Job: hold two sliding guides for an 82 mm supply hose against the outer side of a robot's link arm.

Interfaces, in the plane of the arm's mounting face, from the lower of its two M10 threads:
- upper thread at (0, 110); both stand on round bosses 40 across
- guide centres at (75, 20) and (−335, 155)
- hose heading at both guides: 162° from x
- guide screws: two M8 each, 70 either side of centre, square to the hose

Both guides' feet lie in one plane, at most 15 mm off the bosses. The arm swings at 110°/s, and hose weight and swing are put at 200 N per guide, square to the face. Yearly need: 150. Expect spatter and knocks from the hose.

One guide is close to the bosses and the other a good 300 mm away, so the bracket is in effect a cantilever with a short tail. A strip 52 wide runs through the middle between the two screws to both guides, and a cross piece under each guide takes its feet.

The long side decides the thickness. 200 N at 350 mm is 70 N·m; on 52 × 10 mm that makes 81 MPa. The strip leaves midway between the fixing holes, 55 mm from each, so no hole weakens it where the moment is highest.

The blank is laser-cut from S355 plate, and M8 threads are tapped straight into its 10 mm. That spares nuts behind it, which at the near guide could hardly be reached once it sits on the arm. The hose may rub on its edges, and square ones would cut into it, so the outer face is chamfered 1 mm at 45° all round. It is powder-coated.

The part in FreeCAD (millimetres):

```python
"""Link bracket. Its back lies in the arm's mounting face at z = 0, and the lower M10 hole is at (0, 445), not at the origin."""

import math
import FreeCAD as App
import Part
from FreeCAD import Vector


def polar(r, angle, x=0, y=0):
    return x + r * math.cos(math.radians(angle)), y + r * math.sin(math.radians(angle))


def grid(w, h, x=0, y=0):
    return list(dict.fromkeys((x + i * w / 2, y + j * h / 2) for i, j in ((-1, -1), (1, -1), (1, 1), (-1, 1))))


CLEARANCE = {3: 3.4, 4: 4.5, 5: 5.5, 6: 6.6, 8: 9, 10: 11, 12: 13.5, 16: 17.5, 20: 22, 24: 25}
BAR_SHEET = 10  # the flat brackets of the dress pack
LINK_PAD_Z = 500
LINK_PAD_BOLTS = grid(0, 110)
CLAMP_THREAD = 8
CLAMP_BOLTS = grid(0, 140)
LINK_CLAMPS = [(75, 465, 162), (-335, 600, 162)]  # x, y and heading on their bracket
HOSE_CHAMFER = 1  # round the outer face, where the hose may rub


def bar(ends, r):
    """One flat piece of the bracket, chamfered round its outer face."""
    a, b = [Vector(x, y, 0) for x, y in ends]
    along = (b - a).normalize() * r
    side = Vector(along.y, -along.x, 0)
    outline = Part.Wire([
        Part.LineSegment(a + side, b + side).toShape(),
        Part.Arc(b + side, b + along, b - side).toShape(),
        Part.LineSegment(b - side, a - side).toShape(),
        Part.Arc(a - side, a - along, a + side).toShape(),
    ])
    piece = Part.Face(outline).extrude(Vector(0, 0, BAR_SHEET))
    rim = [e for e in piece.Edges if e.CenterOfMass.z > BAR_SHEET - 0.01]
    return piece.makeChamfer(HOSE_CHAMFER, rim)


def pierce(points, d):
    return [Part.makeCylinder(d / 2, BAR_SHEET + 2, Vector(x, y, -1)) for x, y in points]


fixing = [(x, z + LINK_PAD_Z) for x, z in LINK_PAD_BOLTS]
clamps = [[polar(v, heading + 90, x, y) for _, v in CLAMP_BOLTS] for x, y, heading in LINK_CLAMPS]

middle = tuple((a + b) / 2 for a, b in zip(*fixing))
spine = sorted([middle] + [c[:2] for c in LINK_CLAMPS])

bracket = bar(fixing, 20)
for ends in zip(spine, spine[1:]):
    bracket = bracket.fuse(bar(ends, 26)).removeSplitter()
for ends in clamps:
    bracket = bracket.fuse(bar(ends, 18)).removeSplitter()

holes = pierce(fixing, CLEARANCE[10])
for points in clamps:
    holes += pierce(points, CLAMP_THREAD)

result = bracket.cut(Part.makeCompound(holes))
Part.show(result)
```
